By hand, at about 2 N m, this control shuts a centrifuge rotor's lid, while a tie-down shaft runs through its middle; 300 a year, autoclaved at 121 °C. Depths run down from the washer on which it presses: the lid's 18.2 mm hole lies from 2 to 8, with an O-ring 17.1 mm inside; the hub has an 18 mm sealing bore from 36 to 43, for a 1.5 mm cord at 38.7, then an M16 x 1.5 thread to 64. The shaft is 10 mm thick down to 17 and 8 mm below, has a 2.5 x 10 mm cross pin at 62, and must rise 16 mm and no more; it bears with 1.9 kN on a 25 mm disc spring and 20 mm washer on top. After 13 mm of free lift, the control must raise the lid by its underside.

Knob and stem are one piece of aluminium 7075-T6, turned, knurled and anodised with the thread masked. The grip is 47 mm across and 12 mm high, so 2 N m takes a couple of 43 N. A recess 25.5 x 4.5 mm in its top keeps the spring centred.

The stem is 17.9 mm thick. It enters the lid's ring by a lead-in that starts at 16.7 mm, smaller than the ring, and its groove edges are rounded to 0.2 mm. A 15.6 mm groove squeezes the lower cord by 20%. The shoulder stops 1 mm short of the hub's thread, so that the lid takes the clamp. A groove for an 18 mm circlip gives the 13 mm lift.

Inside, an 8.2 mm guide ends in an 11 mm counterbore, whose end stops the pin after 16 mm. This leaves 59 mm² at the thread relief, where even 1 kN gives only 17 MPa.

CAD program (build123d, mm):

```python
"""Lid knob, upright as on the rotor. z runs up from the rotor's foot; the washer on which the knob presses is at z = 160, so a depth below it is 160 - z."""

from math import pi
from build123d import *

RELIEF = 3
STEM_THREAD = 16
GLAND_Z = 117
DISH_Z = 158
LID_BOSS_Z = 152
EDGE_BREAK = 0.2
WASHER_T = 2
KNOB_Z = DISH_Z + WASHER_T
KNOB_D, KNOB_H, RECESS_D, RECESS_H = 47, 12, 25.5, 4.5
STEM_D, STEM_BORE = 17.9, 10.2
STEM_SHOULDER = GLAND_Z + 1  # stays clear of the hub, so that the lid takes the clamp
STEM_LEAD_D, STEM_LEAD_H, STEM_LEAD_ROUND = 16.7, 1.7, 1  # ISO 3601-2 lead-in of 19 degrees; it starts inside the lid's O-ring, which goes on greased
STEM_TIP = 100.5
STEM_GROOVE_D = 15.6
STEM_GROOVE_W = 2
STEM_RING_Z = 121.3
KNOB_FLOAT, CLIP_GROOVE_D, CLIP_GROOVE_W, CLIP_T = 13, 17, 1.3, 1.2  # DIN 471 18 x 1.2
CLIP_Z = LID_BOSS_Z - KNOB_FLOAT - CLIP_T
SPRING_Z = KNOB_Z + KNOB_H - RECESS_H
TIE_LIFT = 16
SHAFT_STEP_Z, GUIDE_D = 142, 8.2  # below the step the shaft is as thick as its thread
CROSS_PIN, CROSS_PIN_Z, PIN_WAY_D = (2.5, 10), 98, 11  # the pin rises in the stem's counterbore
PIN_STOP_Z = CROSS_PIN_Z + TIE_LIFT + CROSS_PIN[0] / 2
KNURL_PITCH, KNURL_DEPTH = 1.6, 0.3


def section(*corners):
    """Half section of a round piece, from corners (r, z) or (r, z, radius)."""
    with BuildSketch(Plane.XZ) as half:
        Polygon(*[c[:2] for c in corners], align=None)
        for r, z, radius in (c for c in corners if len(c) == 3):
            fillet(half.vertices().sort_by_distance((r, z, 0))[0], radius)
    return half.sketch


def knurl(d):
    """The grooves of a straight knurl on a grip of diameter d."""
    with BuildSketch() as grooves:
        with PolarLocations(d / 2, round(pi * d / KNURL_PITCH)):
            RegularPolygon(KNURL_DEPTH, 4)
    return grooves.sketch


bore, stem, thread, grip, top = STEM_BORE / 2, STEM_D / 2, STEM_THREAD / 2, KNOB_D / 2, KNOB_Z + KNOB_H
shoulder, guide, way, step = STEM_SHOULDER, GUIDE_D / 2, PIN_WAY_D / 2, SHAFT_STEP_Z - 2
with BuildPart() as knob:
    revolve(section((way, STEM_TIP), (thread - 1, STEM_TIP), (thread, STEM_TIP + 1), (thread, shoulder - RELIEF), (thread - 1, shoulder - RELIEF),
                    (thread - 1, shoulder), (STEM_LEAD_D / 2, shoulder), (stem, shoulder + STEM_LEAD_H, STEM_LEAD_ROUND),
                    (stem, KNOB_Z), (grip - 1, KNOB_Z), (grip, KNOB_Z + 1),
                    (grip, top - 1.5), (grip - 1.5, top), (RECESS_D / 2, top), (RECESS_D / 2, SPRING_Z), (bore, SPRING_Z),
                    (bore, step), (guide, step), (guide, PIN_STOP_Z), (way, PIN_STOP_Z)), Axis.Z)
    for d, z, width in ((STEM_GROOVE_D, STEM_RING_Z - STEM_GROOVE_W / 2, STEM_GROOVE_W), (CLIP_GROOVE_D, CLIP_Z, CLIP_GROOVE_W)):
        with BuildSketch(Plane.XY.offset(z)):
            Circle(STEM_D)
            Circle(d / 2, mode=Mode.SUBTRACT)
        extrude(amount=width, mode=Mode.SUBTRACT)
        fillet(knob.edges(Select.LAST).filter_by(GeomType.CIRCLE).group_by(SortBy.RADIUS)[-1], EDGE_BREAK)
    extrude(Pos(Z=KNOB_Z) * knurl(KNOB_D), KNOB_H, mode=Mode.SUBTRACT)

result = knob.part
```
